Design the closure for the delivery end of a check valve in a five-channel dosing pump. It holds the valve's inner parts in place and passes the liquid on to a tube fitting. Staff open it for cleaning.

All distances run outwards from the valve body's flat shoulder, which is 22 mm across.

- Valve body: M18 × 1 male thread from 2 to 6.7 mm, a step at 8.8 mm, then a 13 mm spigot that ends at 9.8 mm.
- A 13 × 1.5 O-ring lies round the spigot, against the step.
- A loose cage, 6.4 mm across with a 2.2 mm outlet hole, ends at 10.0 mm and must be held there.
- Tube fitting: M8 × 1, 5 mm of thread, on the same axis; it seals on a flat face under its 10 mm hexagon.
- Pressure 10 bar; salty liquid.
- The next channel's axis is 43.5 mm away.
- Quantity: 1,500 a year.

One inner floor does two jobs. At 10 mm from the shoulder it touches the end of the cage, and it leaves 1.2 mm for the 1.5 mm O-ring, a squeeze of 20%. The rim meets the valve's shoulder, so the squeeze doesn't depend on how hard someone tightens the cap.

The M18 × 1 thread is cut 8.4 mm deep, 1.7 mm past the end of the full male thread, so the cap cannot jam before it seats. The remaining 17 mm bore surrounds the ring. At 10 bar the cap carries at most π/4 × 17² × 1 = 227 N, little for this thread.

A 2.5 mm passage leads to the M8 × 1 hole, tapped 6.5 mm deep for the fitting's 5 mm. The 14 mm tail gives the fitting a flat face and a 3 mm wall.

The body is 26 mm across, with two flats at 24 mm for a spanner. I turn it from 316 bar for the salt and mill the flats.

The model, in build123d:

```python
"""Outlet cap."""

from build123d import *

BOTH, CUT = (-1, 1), Mode.SUBTRACT
PITCH = {3: 0.5, 4: 0.7, 5: 0.8, 6: 1.0, 8: 1.0}  # M8 is the fine thread
CAP_D = 26
CAP_FLOOR = 10
OUTLET_L = 21
CAP_FLATS = 24
CAP_FLATS_Z = 5
FITTING_D = 8
FITTING_THREAD = 5
FITTING_TAP = FITTING_THREAD + 1.5 * PITCH[FITTING_D]
PASSAGE = 2.5
CAP_OUT = [(CAP_D / 2 - 1, 0), (CAP_D / 2, 1), (CAP_D / 2, 12.5), (CAP_D / 2 - 1.5, 14), (7, 14)]
CAP_IN = [(9, 0), (9, 8.4), (8.5, 8.4), (8.5, CAP_FLOOR)]  # M18 x 1
OUTLET_OUT = [*CAP_OUT, (7, OUTLET_L - 0.5), (6.5, OUTLET_L)]
OUTLET_IN = [*CAP_IN, (PASSAGE / 2, CAP_FLOOR), (PASSAGE / 2, 13), (3.5, 13), (3.5, OUTLET_L - FITTING_TAP), (FITTING_D / 2, OUTLET_L - FITTING_TAP), (FITTING_D / 2, OUTLET_L)]


def outline(*points, mode=Mode.ADD):
    turning = sum(a[0] * b[1] - a[1] * b[0] for a, b in zip(points, points[1:] + points[:1]))
    Polygon(*(points if turning > 0 else points[::-1]), align=None, mode=mode)


def block(x0, x1, y0, y1, z0, z1, mode=Mode.ADD):
    with Locations(((x0 + x1) / 2, (y0 + y1) / 2, (z0 + z1) / 2)):
        Box(abs(x1 - x0), abs(y1 - y0), abs(z1 - z0), mode=mode)


def turned(outside, inside=None, mode=Mode.ADD):
    """A body of revolution about z between two outlines."""
    with BuildSketch(Plane.XZ) as sketch:
        outline(*outside, *(inside or [(0, outside[0][1]), (0, outside[-1][1])])[::-1])
    revolve(sketch.sketch, Axis.Z, mode=mode)


outside = OUTLET_OUT
inside = OUTLET_IN

with BuildPart() as part:
    turned(outside, inside)
    for s in BOTH:  # spanner flats
        block(s * CAP_FLATS / 2, s * CAP_D, -CAP_D, CAP_D, CAP_FLATS_Z, OUTLET_L, CUT)

result = part.part
```
